- Covers the rear end of the servo motor in a robot's shoulder, and keeps dust and hose water out (IP65).
- Heights are from the four screw collars on the shoulder barrel's end. They are Ø7, stand on a Ø166 circle, and have M4 threads.
- Barrel: opening Ø156, outside about Ø177. A foam gasket lies on its end round the collars, and must be pressed down to the collars' height.
- The motor reaches 39 up on the axis. A Ø12 cable leaves it sideways, 28 up and 50 from the axis.
- A wire spool turns above part of the cap, 54 up.
- No working load; knocks from tools, weld spatter, and warmth from the motor.
- Removed for service with an ordinary key.
- Quantity: 300 a year.

The room is a shallow dome: over 39 for the motor, under 54 for the spool. I make it 47 high and Ø174, with a 2.5 mm wall. That leaves 5.5 above the motor and 7 below the spool.

It is moulded in PC-ABS. 300 a year is few for a mould, but this one is simple: it parts at the rim, and everything draws along the axis without slides. The side leans in by 3 mm over its height, and the top edge is rounded to 10.

A wide outer flange would not fit on the barrel, so the screws go inside the outline. Four flutes run down the dome and end in 3 mm floors at the screws. The flutes are 10 wide at their foot, for a 7 mm screw head, and open upward by 1°. The inside follows them, so the wall stays even.

The floors bear on the metal collars. The rim between them presses the foam to nearly the same height, and tightening can't crush it further.

The part in build123d (millimetres):

```python
"""J2 cap."""

import math
from typing import NamedTuple
from build123d import *

WAYS = {"+X": (1, 0, 0), "-X": (-1, 0, 0), "+Y": (0, 1, 0), "-Y": (0, -1, 0), "+Z": (0, 0, 1), "-Z": (0, 0, -1)}
PITCH = {3: 0.5, 4: 0.7, 5: 0.8, 6: 1, 8: 1.25, 10: 1.5, 12: 1.75, 32: 1.5}
TAP_DRILL = {3: 2.5, 4: 3.3, 5: 4.2, 6: 5, 8: 6.8, 10: 8.5, 12: 10.2, 32: 30.5}
CLEAR = {3: 3.4, 4: 4.5, 5: 5.5, 6: 6.6, 8: 9, 10: 11, 12: 13.5}
PILOT_PITCHES = 3  # a blind thread is drilled this much deeper
POINT = 0.3  # height of a drill's point, in diameters
REAM_STOCK = 0.2


def face(way, level=0, point=(0, 0)):
    """The plane that looks along way, at that level of its axis; point gives the two other coordinates in the order x, y, z."""
    origin = list(point)
    origin.insert("XYZ".index(way[1]), level)
    return Plane(tuple(origin), x_dir=(0, 1, 0) if way[1] == "X" else (1, 0, 0), z_dir=WAYS[way])


def polar(r, angle, centre=(0, 0)):
    return centre[0] + r * math.cos(math.radians(angle)), centre[1] + r * math.sin(math.radians(angle))


def ring(pcd, count, start=0, centre=(0, 0)):
    return [polar(pcd / 2, start + 360 * k / count, centre) for k in range(count)]


class Holes(NamedTuple):
    """Like holes in the face that looks along way. kind: through, blind, ream (through), dowel (reamed, blind), tap (blind) or tap through; sink: a counterbore's diameter and depth; cone: a countersink's diameter."""

    way: str
    level: float
    points: list
    d: float
    depth: float
    kind: str = "through"
    sink: tuple = (0, 0)
    cone: float = 0

    def seats(self, lift=0):
        """Where the screws bear, lift above the face or the counterbore's floor."""
        return [face(self.way, self.level, p).offset(lift - self.sink[1]).location for p in self.points]

    def drilled(self):
        """Diameter of the drill, and the depth of its full diameter."""
        if self.kind == "tap":
            return TAP_DRILL[self.d], self.depth + PILOT_PITCHES * PITCH[self.d]
        if self.kind in ("ream", "dowel"):
            return round(self.d - REAM_STOCK, 1), self.depth + 0.5 * (self.kind == "dowel")
        return TAP_DRILL[self.d] if self.kind == "tap through" else self.d, self.depth

    def threads(self):
        return [{"male": False, "d": self.d, "pitch": PITCH[self.d], "from": tuple(at.position), "to": tuple((at * Pos(0, 0, -self.depth)).position)} for at in self.seats()]


J2_CAP_PCD = 166
CAP_WALL, CAP_FLANGE, CAP_DRAFT = 2.5, 3, 1
J2_CAP_D, J2_CAP_H, J2_CAP_EDGE, CAP_NOTCH = 174, 47, 10, 10


def spin(points, on=Plane.XY, mode=Mode.ADD, rounds=()):
    """Revolves a half section (r, z) about the normal of a plane; rounds are (corner number, radius)."""
    with BuildSketch(Plane(on.origin, x_dir=on.x_dir, z_dir=-on.y_dir)) as half:
        with BuildLine():
            Polyline(*points, close=True)
        make_face()
        for corner, radius in rounds:
            fillet(half.vertices().sort_by_distance(points[corner])[0], radius)
    return revolve(half.sketch, Axis(on.origin, on.z_dir), mode=mode)


def drill(*patterns):
    """Cuts patterns of holes: threads at their major diameter, blind holes with the drill's point."""
    for holes in patterns:
        r, (pilot, deep) = holes.d / 2, holes.drilled()
        if holes.cone:
            section = [(0, 0), (holes.cone / 2, 0), (r, r - holes.cone / 2)]
        elif holes.sink[0]:
            section = [(0, 0), (holes.sink[0] / 2, 0), (holes.sink[0] / 2, -holes.sink[1]), (r, -holes.sink[1])]
        else:
            section = [(0, 0), (r, 0)]
        section.append((r, -holes.depth))
        if holes.kind in ("tap", "dowel"):
            section += [(pilot / 2, -holes.depth), (pilot / 2, -deep)]
        section.append((0, -deep - POINT * pilot * (holes.kind in ("tap", "dowel", "blind"))))
        with BuildPart(mode=Mode.PRIVATE) as cutter:
            spin(section)
        with Locations(*[face(holes.way, holes.level, p) for p in holes.points]):
            add(cutter.part, mode=Mode.SUBTRACT)


def j2_dome(inset):
    """The cap's outside or, set in by its wall, its room; four flutes lead to the screws."""
    r, top = J2_CAP_D / 2 - inset, J2_CAP_H - inset
    with BuildPart() as dome:
        spin([(0, 0), (r, 0), (r, 2), (r - 3, top), (0, top)], rounds=[(3, J2_CAP_EDGE - inset)])
        with BuildSketch(Plane.XY.offset(0 if inset else CAP_FLANGE)):
            with PolarLocations(J2_CAP_PCD / 2 + CAP_NOTCH, 4):
                SlotCenterToCenter(2 * CAP_NOTCH, CAP_NOTCH + 2 * inset)
        extrude(amount=J2_CAP_H, taper=-CAP_DRAFT, mode=Mode.SUBTRACT)
    return dome.part


with BuildPart() as cap:
    add(j2_dome(0))
    add(j2_dome(CAP_WALL), mode=Mode.SUBTRACT)
    drill(Holes("+Z", CAP_FLANGE, ring(J2_CAP_PCD, 4), CLEAR[4], CAP_FLANGE))

result = cap.part
```
